A rod opens and closes each finger of a therapy glove by pushing and pulling on this plate, which sits like a nail on a rubber thimble. The thimble is 20 mm across with a round end, 28 mm long from its rim, and knitted cloth covers its first 4 mm. The rod ends in a flat hook, 6 mm across and 2 mm thick, on a 2 × 8 mm cross pin that lies 8 mm from the rim and 14 mm above the thimble's axis. From 3 mm behind the pin the hook's shank is round, 2.8 mm across; the hook slides on and off from behind, with the rod swung upright. A soft tape, 3 × 0.5 mm, must also be tied to the plate to return the push. The rod's force peaks at 70 N; 240 plates are needed a year.

The underside has to match a cylinder that runs into a dome, with two ears on top. At this number I print it in tough resin and bond it to the thimble.

The plate is 12 mm wide and 2.6 mm thick, except along its crown, where the slot between the ears runs from the rear edge into the dome. It starts 4 mm from the rim, clear of the knit, and follows the dome to the fingertip, so the bond is long. The ears are 2.8 mm thick each with 2.4 mm between them, 0.2 mm a side for the hook. The 2.8 mm shank does not fit between them, so they reach only 2.5 mm behind and above the pin. At 3 mm they would end just where the shank begins, and when the rod dips 4° its shoulder would cut 0.06 mm into them; at 2.5 mm it clears them by 0.4 mm, and by 0.5 mm with the rod upright. A gap of 3.2 mm would let the shank in, but it would also let the hook slide 0.6 mm aside, and the shoulder could still catch an ear. The pin bears on 2 × 2.8 × 2 = 11 mm², so 70 N gives 6 MPa. Behind its hole 1.45 mm of resin is left, which shears on 4 × 1.45 × 2.8 = 16 mm² at 4 MPa.

The floor between the ears lies 3.15 mm below the pin, just clear of the hook's 3 mm radius, and keeps the hook from dropping off. It is only 0.85 mm thick, but the thimble backs it. The tape passes through a 1.6 mm hole in both ears, 4 mm beyond the pin at the same height, so push and return meet close together.

The part in build123d (millimetres):

```python
"""Fingertip plate. x runs along the thimble's axis toward the fingertip, and x = 0 lies 4 mm from the thimble's rim; the ears rise toward +z."""

from types import SimpleNamespace
from build123d import *

KNIT_T = 1
THIMBLE_L = 24
KNIT_LAP = 4
FINGER = SimpleNamespace(d=22, radius=39, straight=0, bend=38, full=72, rod_z=14, travel=62, lean=4,
                         tab="Knuckle tab", gussets=["Finger gusset"] * 2, thimble="Finger thimble", plate="Fingertip plate")
PLATE_L, PLATE_W, PLATE_T, PLATE_DROP, EAR_X, EAR_R, EAR_L, EAR_GAP, TIP_PIN_D, TIP_PIN_L = 26, 12, 1.6, 5, 4, 2.5, 13, 2.4, 2, 8  # EAR_R: clear of the hook's round shank, which begins 3 from the pin
COUPLING_D = 6
TAPE_HOLE = 1.6
TAPE_AT = (4, 0)
PRINT_PLAY = 0.3
LOW = (Align.CENTER, Align.CENTER, Align.MIN)


def outline(corners, plane=Plane.XY):
    """A polygon; a third number rounds that corner."""
    with BuildSketch(plane) as sketch:
        Polygon(*[c[:2] for c in corners], align=None)
        for x, y, radius in (c for c in corners if len(c) == 3):
            fillet(sketch.vertices().sort_by_distance((x, y, 0))[0], radius)
    return sketch.sketch


def both_sides(corners):
    """Corners at +y, and the same mirrored."""
    return [*[(c[0], -c[1], *c[2:]) for c in corners], *corners[::-1]]


def fingertip(size, grow=0):
    """Half the section of a thimble along x."""
    r = size.d / 2 - KNIT_T
    with BuildSketch() as tip:
        with Locations((THIMBLE_L - r, 0)):
            Rectangle(KNIT_LAP + THIMBLE_L - r, r + grow, align=(Align.MAX, Align.MIN))
            Circle(r + grow)
        split(bisect_by=Plane.ZX)
    return tip.sketch


size = FINGER

r, top = size.d / 2, size.rod_z + EAR_R
with BuildPart() as plate:
    revolve(fingertip(size, KNIT_T + PLATE_T), Axis.X)
    extrude(outline(both_sides([(0, PLATE_W / 2, 1), (PLATE_L, PLATE_W / 2, 5.5)]), Plane.XY.offset(r - PLATE_DROP)), size.d, mode=Mode.INTERSECT)
    with BuildSketch(Plane.XZ):
        add(outline([(EAR_X - EAR_R, r - 3), (EAR_X + EAR_L, r - 3), (EAR_X + EAR_R + 2, top, 6), (EAR_X - EAR_R, top, EAR_R)]))
        with Locations((EAR_X, size.rod_z)):
            Circle(TIP_PIN_D / 2 + 0.05, mode=Mode.SUBTRACT)
            with Locations(TAPE_AT):
                Circle(TAPE_HOLE / 2, mode=Mode.SUBTRACT)
    extrude(amount=TIP_PIN_L / 2, both=True)
    with Locations((0, 0, size.rod_z - (COUPLING_D + PRINT_PLAY) / 2)):
        Box(2 * PLATE_L, EAR_GAP, 2 * COUPLING_D, align=LOW, mode=Mode.SUBTRACT)
    revolve(fingertip(size), Axis.X, mode=Mode.SUBTRACT)

result = plate.part
```
